- Forms one half of the joint where a drone's wing slides onto its body. It is bonded to soft foam and meets a mirror-image rib.
- Datum: leading edge (x) and flat underside (z) of the wing section. Chord 274 mm, thickness 38 mm, trailing edge 3.4 mm.
- Tubes: 14 mm at x 60, z 23; 10 mm, 1 mm oval along x in the body and round in the wing, at x 188, z 9. They are glued into the rib from its back, and joiners in the wing's tubes slide into the body's.
- Connector: 30 x 11 mm at x 121, z 17, floating 0.6 mm each way.
- Latches: 8 mm wide, at x 43 and 175. Their 3.3 mm feet pass 9.65 mm below the upper edge; their buttons are pressed from above.
- Two eyes for later parachute lines, 4 mm holes, above the skin.
- Foam starts no more than 10 mm from the joint face.
- Loads: one rotor at 34 N, 369 mm behind the large tube, puts 98 N on the small one. The 1.5 kg wing may hang from the latches.
- Outdoors; 2,000 a year.

Foam cannot hold latches or keep two tubes in place, so the joint needs a hard face. Glass-filled nylon, injection moulded, gives all the openings in one shot.

The rib is a shallow tray 9 mm deep. A 1.4 mm rim follows the wing section and meets its partner; a 2 mm plate at the back gives a broad area to glue to the foam. A solid rib would weigh about three times as much.

Bosses carry the tube bores almost to the joint face. The rear bore then bears over about 8 mm: 98 N / (10 x 8) is about 1.2 MPa. Chamfered mouths on the joint face guide the wing's joiners toward the body's tubes.

The connector's window is 31.2 x 12.2 mm, which gives it its float. Latch windows are 8.3 x 3.6 mm, and notches in the rim free the buttons. Two tabs at x 71 and 220 carry the line eyes. Their feet slope with the skin and reach 0.4 mm into the rim over the full 8 mm. At the rear tab the skin falls about 1 mm over 4 mm: a level foot would join the rim over only 5.6 of its 8 mm, and leave a slit of up to 0.6 mm under the rest. The rim leans slightly, and the mould parts on the joint face.

The model, in CadQuery:

```python
"""Right-hand root rib. The joint face is y = 0, and the rib lies toward +y. The brief's datum is at x = 324, z = 111."""

import math
import cadquery as cq

EDGE = 3.4  # trailing edges, the thinnest that the foam fills
WING_FOIL = [(0, 0.3, 0.3), (0.0125, 0.47, 0.15), (0.05, 0.68, 0.04), (0.1, 0.82, 0.005), (0.17, 0.94, 0), (0.3, 1, 0), (0.45, 0.94, 0),
             (0.6, 0.77, 0), (0.8, 0.42, 0), (1, 0, 0)]  # flat underside
WING_Z = 111
HALF_SPAN = 1050
ROOT_Y = 123
RIB_DEPTH = 9
BOOM_Y = 424
WING = [(ROOT_Y - RIB_DEPTH, 324, 598, WING_Z, 38, 0), (250, 324, 597, WING_Z, 38, 0), (BOOM_Y, 324, 590, WING_Z, 37, 0), (700, 323, 573, WING_Z, 35, 0),
        (930, 322, 556, WING_Z, 32, 0), (980, 325, 553, 111.3, 30, 0.5), (1010, 335, 552, 112.5, 26, 3), (1030, 353, 553, 114.5, 20, 5),
        (1043, 382, 556, 116.5, 13, 5), (HALF_SPAN, 430, 560, 118, 7, 4)]
GLUE = 0.1
PLAY = 0.3
MAIN_SPAR = (384, 134, 14)  # x, z, diameter
REAR_SPAR = (512, 120, 10)
SLEEVE_SLOT = 1
RIB_WALL = 1.4
RIB_PLATE = 2
RIB_LEAN = 0.12
ROOT_LATCH_X = (367, 499)
ROOT_EYE_X = (395, 544)
ROOT_LUG_X, ROOT_LUG_D = 331, 6
LATCH_WIDTH = 8
LATCH_DROP = 8
LATCH_WINDOW = 3.3
WING_PLUG, WING_PLUG_AT = (30, 11), (445, 128)
PLUG_FLOAT = 0.6
LEAD_IN = 0.5


def block(x, z, w, h, y0, y1):
    """A block centred on (x, z), from y0 to y1."""
    return cq.Workplane("XZ", origin=(x, y0, z)).rect(w, h).extrude(y0 - y1)


def oval(x, z, d, slot, y0, y1, draft=0):
    """A circle, or one that is drawn out along x by the slot, extruded from y0 to y1. It narrows toward y1 by the draft."""
    profile = cq.Workplane(cq.Plane((x, y0, z), (1, 0, 0), (0, y1 - y0, 0)))
    if slot:
        r, s = d / 2, slot / 2
        profile = (
            profile.moveTo(-s, -r)
            .lineTo(s, -r)
            .tangentArcPoint((s + r, 0), relative=False)
            .tangentArcPoint((s, r), relative=False)
            .lineTo(-s, r)
            .tangentArcPoint((-s - r, 0), relative=False)
            .tangentArcPoint((-s, -r), relative=False)
            .close()
        )
    else:
        profile = profile.circle(d / 2)
    return profile.extrude(abs(y1 - y0), taper=draft)


def row_at(rows, place):
    """The row at any place, on curves that pass through the given rows and never overshoot them."""
    steps = [b[0] - a[0] for a, b in zip(rows, rows[1:])]
    rates = [[(v - u) / h for u, v in zip(a, b)] for a, b, h in zip(rows, rows[1:], steps)]
    slopes = [rates[0], *([3 * (g + h) / ((2 * h + g) / p + (h + 2 * g) / q) if p * q > 0 else 0 for p, q in zip(a, b)]
                          for a, b, g, h in zip(rates, rates[1:], steps, steps[1:])), rates[-1]]
    k = min(max(sum(r[0] <= place for r in rows) - 1, 0), len(steps) - 1)
    t, h = (place - rows[k][0]) / steps[k], steps[k]
    return [(1 + 2 * t) * (1 - t) ** 2 * a + t * (1 - t) ** 2 * h * p + t * t * (3 - 2 * t) * b + t * t * (t - 1) * h * q
            for a, b, p, q in zip(rows[k], rows[k + 1], slopes[k], slopes[k + 1])]


def foil_points(foil, row):
    """(x, z) round an aerofoil: forward along its underside, then aft over its back."""
    _, lead, trail, base, thick, curl = row
    blunt = (1, 0)
    sides = [[(lead + c * (trail - lead), base + thick * z[k] + (EDGE * blunt[k] + curl) * c ** 3 + (EDGE * blunt[k]) * 0.6 * c * c * (1 - c)) for c, *z in foil] for k in (1, 0)]
    return sides[0][:0:-1] + sides[1]


def foil_wire(foil, points, y):
    runs = [math.sqrt(c) for c, _, _ in foil]
    parameters = [1 - s for s in runs[:0:-1]] + [1 + s for s in runs]
    return cq.Workplane("XZ", origin=(0, y, 0)).spline(points, parameters=parameters).close().val()


def foil_top(foil, rows, x, y):
    """The height of a flying surface's back."""
    return row_at(foil_points(foil, row_at(rows, y))[len(foil) - 1:], x)[1]


def root_latch_z(x):
    return foil_top(WING_FOIL, WING, x, ROOT_Y)


ROOT_BORES = [(*MAIN_SPAR, 0), (*REAR_SPAR, SLEEVE_SLOT)]


def inset_foil(foil, row, inset, last, y):
    """An aerofoil drawn in all round, and cut off at the share `last` of its chord."""
    table = [*foil[:-1], row_at(foil, last)]
    points = [cq.Vector(*p) for p in foil_points(table, row)]
    moved = []
    for i, here in enumerate(points):
        run = cq.Vector(0, 0, 0)
        if i > 0:
            run = run + (here - points[i - 1]).normalized()
        if i < len(points) - 1:
            run = run + (points[i + 1] - here).normalized()
        run = run.normalized()
        end = i in (0, len(points) - 1)
        moved.append((here.x + run.y * inset - (inset if end else 0), here.y - run.x * inset))
    return foil_wire(foil, moved, y)


def root_rib_wire(inset, inner, y):
    return inset_foil(WING_FOIL, WING[0], inset, 0.988 if inner else 1, y)


def afloat(size):
    """What fills a plug's window: a socket that is smaller floats in it."""
    return [v + 2 * PLUG_FLOAT - PLAY for v in size]


def make_right_hand_root_rib():
    """Stands on the right wing and on the fuselage's left side. The eyes are for the lines of a parachute, which is not fitted."""
    floor = RIB_DEPTH - RIB_PLATE
    latches = [(x, root_latch_z(x)) for x in ROOT_LATCH_X]
    eyes = [(x, root_latch_z(x) + 4.2) for x in ROOT_EYE_X]
    windows = [(*WING_PLUG_AT, *afloat(WING_PLUG)), *[(x, z - LATCH_DROP - LATCH_WINDOW / 2, LATCH_WIDTH, LATCH_WINDOW) for x, z in latches]]

    # The rim stands on the joint face y = 0, and the plate behind it is glued to the foam
    body = cq.Solid.makeLoft([root_rib_wire(0, False, 0), root_rib_wire(RIB_LEAN, False, RIB_DEPTH)], True)
    lug = cq.Solid.makeCone(ROOT_LUG_D / 2, (ROOT_LUG_D - 0.2) / 2, 4,
                            cq.Vector(ROOT_LUG_X, 0, root_latch_z(ROOT_LUG_X) - 0.6), cq.Vector(0, 1, 0))
    cavity = cq.Solid.makeLoft([root_rib_wire(RIB_WALL, True, -1), root_rib_wire(RIB_WALL + RIB_LEAN, True, floor)], True)
    part = cq.Workplane(obj=body).union(cq.Workplane(obj=lug)).cut(cq.Workplane(obj=cavity))

    for x, z, d, slot in ROOT_BORES:
        part = part.union(oval(x, z, d + 3.3, slot, floor + 0.5, 0.2, 0.8))

    for x, z in eyes:
        eye = (
            cq.Workplane("XZ")
            .moveTo(x - 4, root_latch_z(x - 4) - 0.4)
            .lineTo(x + 4, root_latch_z(x + 4) - 0.4)  # their feet slope with the skin
            .lineTo(x + 4, z)
            .threePointArc((x, z + 4), (x - 4, z))
            .close()
            .extrude(-2)
        )
        part = part.union(eye).cut(oval(x, z, 4, 0, -1, 3))

    for x, z, d, slot in ROOT_BORES:
        part = part.cut(oval(x, z, d + GLUE, slot, -1, RIB_DEPTH + 1))
        part = part.cut(oval(x, z, d + GLUE + 2 * LEAD_IN + 0.2, slot, 0.1, LEAD_IN + 0.3, 45))

    for x, z, w, h in windows:
        part = part.cut(block(x, z, w + PLAY, h + PLAY, floor - 1, RIB_DEPTH + 1))

    # Gaps in the rim for the latches' buttons
    for x, z in latches:
        part = part.cut(block(x, z, LATCH_WIDTH + 0.8, 7, -1, 5.2))
    return part


result = make_right_hand_root_rib()
```
